One side support of a camera head's tilting shaft, this part also holds the shaft's worm drive. Take the tilt axis and the part's inner face as zero, y to the rear and z up. A 20 × 32 × 7 mm bearing goes in from the inner face and carries up to 370 N. The base plate lies at z −69, with 4 mm dowels at y −31 and 1 and M4 screws at −21.5 and −8.5, all 5 mm out from the inner face. The drive's bracket sits on the inner face with M4 threads at y −12 and 10, z 45; it must shift 1.5 mm vertically to set the gear mesh, and pushes with 160 N. A circuit board screws to the front, y −36, at z −50 and 10 (M3), also 5 mm out, and a cover plate lies outside, with M3 threads at y ±21, z 9. The housing's lid is at z 57. Thirty are made a year, for a dry interior.

The bearing seat, the dowels and the gear mesh all have to agree, so I mill this from 6061-T6 plate and cut the bearing's side first. The threads in the edges follow in a jig. The dowels' holes are reamed through the base plate and this part at once, and this part's are then opened to slide on the dowels, which are pressed into the base plate.

Thickness is 10 mm: 7 for the bearing and 3 for a lip behind it with a 28 mm bore, which stops the outer ring. It also leaves 3 mm of metal on each side of the M4 threads and dowels in the foot.

The drive's screws pass vertical slots 4.6 mm wide with 1.5 mm of travel, so the bracket slides into mesh and is then clamped. Recesses from outside leave 4.5 mm under the heads and sink them below the outer face. The cover plate's own screws are counterbored from inside.

The foot is 42 mm long. Above it the plate widens rearward to y 26 and rises to z 53, round the slots and 4 mm under the lid.

CAD program (FreeCAD, mm):

```python
"""Right cheek.

The origin is the camera head's pan axis at floor height: the inner face lies at x = -41, with the outside toward -x, and the tilt axis at y = 0, z = 1036.
"""

import FreeCAD as App
import Part
from FreeCAD import Vector

PITCH = {3: 0.5, 4: 0.7, 5: 0.8, 6: 1.0, 8: 1.25}  # ISO 261, coarse
CLEAR = {3: 3.4, 4: 4.5, 5: 5.5, 6: 6.6, 8: 9.0}  # ISO 273, medium
PRESS = 0.02
SIDES = (-1, 1)
UP = Vector(0, 0, 1)
RIGHT = Vector(-1, 0, 0)
BACK = Vector(0, 1, 0)
WORM_CENTRES = 29.06
WORM_SCREWS = [(-12, 16), (10, 16)]
MESH_TRAVEL, MESH_SLOT_W, MESH_RECESS_W, MESH_GRIP = 1.5, 4.6, 10, 4.5
TILT_Z = 1036
SEAL_PLATE_SCREWS = [(-21, 9), (21, 9)]
SEAL_PLATE_SINK = 4
YOKE_Z0 = 959
YOKE_T = 8
YOKE_Y = (-36, 53)
YOKE_Z = YOKE_Z0 + YOKE_T
CHEEK_X, CHEEK_T, CHEEK_BORE, CHEEK_DOWELS, CHEEK_SCREWS, TILT_BEARING = 41, 10, 28, (-31, 1), (-21.5, -8.5), (20, 32, 7)  # 6804
CHEEK_MID = CHEEK_X + CHEEK_T / 2
HEAD_BOARD_Z = 1016
HEAD_BOARD_PITCH = 60
HUB_COUNTERBORE = 6


def tapped(d, depth, point, way):
    """A blind metric thread with its tap drill's run-out, from a point into the part."""
    return [
        Part.makeCylinder(d / 2, depth, point, way),
        Part.makeCylinder((d - PITCH[d]) / 2, depth + 2 * PITCH[d], point, way),
    ]


def mesh_slots(seat, places, t):
    """Recessed upright slots, in which a worm bracket is slid into mesh; seat is a point on the bracket's seat, from which they run toward RIGHT."""
    slots = []
    h = MESH_TRAVEL / 2
    for width, depth in ((MESH_SLOT_W, 0), (MESH_RECESS_W, MESH_GRIP)):
        r = width / 2
        for y, z in places:
            centre = seat + Vector(-depth, y, z)
            a = centre + Vector(0, r, -h)
            b = centre + Vector(0, r, h)
            c = centre + Vector(0, -r, h)
            d = centre + Vector(0, -r, -h)
            outline = Part.Wire([
                Part.LineSegment(a, b).toShape(),
                Part.Arc(b, centre + Vector(0, 0, h + r), c).toShape(),
                Part.LineSegment(c, d).toShape(),
                Part.Arc(d, centre + Vector(0, 0, -h - r), a).toShape(),
            ])
            slots.append(Part.Face(outline).extrude(RIGHT * (t - depth)))
    return slots


BOARD_SCREW_Z = [HEAD_BOARD_Z + s * HEAD_BOARD_PITCH / 2 for s in SIDES]
TILT_WORM_Z = TILT_Z + WORM_CENTRES


def cheek(side, crown):
    """A side plate of the yoke, with the tilt bearing's seat open inward."""
    front = YOKE_Y[0]
    inner = side * CHEEK_X
    mid = side * CHEEK_MID
    outward = Vector(side, 0, 0)

    outline = [(front, YOKE_Z), (6, YOKE_Z), (6, TILT_Z - 20.5), (26, TILT_Z - 17), *crown]
    points = [Vector(inner, y, z) for y, z in outline]
    plate = Part.Face(Part.makePolygon(points + points[:1])).extrude(outward * CHEEK_T)
    corners = [e for e in plate.Edges if e.BoundBox.XLength > 1 and e.CenterOfMass.z > YOKE_Z + 1]
    plate = plate.makeFillet(4.5, corners)

    # Tilt bearing: bore, seat and lead-in chamfer
    axis = Vector(inner, 0, TILT_Z)
    lead_in = TILT_BEARING[1] / 2 + 0.5
    holes = [
        Part.makeCylinder(CHEEK_BORE / 2, CHEEK_T, axis, outward),
        Part.makeCylinder((TILT_BEARING[1] - PRESS) / 2, TILT_BEARING[2], axis, outward),
        Part.makeCone(lead_in, lead_in - 1, 1, axis, outward),
    ]
    for y in CHEEK_SCREWS:
        holes += tapped(4, 10, Vector(mid, y, YOKE_Z), UP)
    for y in CHEEK_DOWELS:
        holes.append(Part.makeCylinder(2, 10, Vector(mid, y, YOKE_Z), UP))
    for z in BOARD_SCREW_Z:
        holes += tapped(3, 9, Vector(mid, front, z), BACK)
    for y, z in SEAL_PLATE_SCREWS:
        point = Vector(inner, y, TILT_Z + z)
        holes.append(Part.makeCylinder(CLEAR[3] / 2, CHEEK_T, point, outward))
        holes.append(Part.makeCylinder(HUB_COUNTERBORE / 2, SEAL_PLATE_SINK, point, outward))
    for hole in holes:
        plate = plate.cut(hole)
    return plate


plate = cheek(-1, [(26, TILT_WORM_Z + 24), (-22, TILT_WORM_Z + 24), (YOKE_Y[0], TILT_Z + 24)])
for slot in mesh_slots(Vector(-CHEEK_X, 0, TILT_WORM_Z), WORM_SCREWS, CHEEK_T):
    plate = plate.cut(slot)

result = plate.removeSplitter()
Part.show(result)
```
